When a pallet hits the stopper's rod, the lower end of the piston assembly is thrown against the cylinder wall with up to 5.5 kN. A ring must take that load and keep metal off metal. The bore is 50 mm, hard anodised. The ring sits on a 49 mm aluminium spacer whose rim is 19.8 mm high; its groove will be cut to suit, with at least 2 mm of land on each side. It slides 30 mm at 200 mm/s with only assembly grease, from -5 to 60 °C. It must go on without splitting the spacer and come off again when worn. It does not seal. The yearly number is 1,500.

I make it 12 mm wide, within the 15.8 that the lands allow. Over 50 x 12 mm, 5.5 kN presses with about 9 MPa, which acetal carries, and it slides well on an anodised wall.

The outside is 49.9, so it stands 0.45 mm proud of the spacer all round and the ring touches first. At 1.5 mm thick it is still held by over 1 mm of groove wall, yet it is thin enough to spring over the 49 mm land.

A 1.5 mm slit lets it open. It also takes up heat: from 20 to 60 °C the ring's 152 mm circumference grows by about 0.7 mm, and an unslit ring would tighten in the bore. As it need not seal, a straight slit is enough. It is turned from tube, then slit, with no mould to pay for at 1,500 a year.

The part in CadQuery (millimetres):

```python
"""Wear ring 50."""

import cadquery as cq

band_slit = 1.5
band_play = 0.1


class S50:
    """Sizes of the stopper cylinder that the ring runs in."""

    bore = 50
    band = (1.5, 12)  # wear ring: thickness, width


def split_ring(outside, inside, height, gap):
    slit = cq.Workplane("XY").center(0, -outside / 2).rect(gap, outside).extrude(height)
    return cq.Workplane("XY").circle(outside / 2).circle(inside / 2).extrude(height).cut(slit)


s = S50

result = split_ring(s.bore - band_play, s.bore - band_play - 2 * s.band[0], s.band[1], band_slit)
```
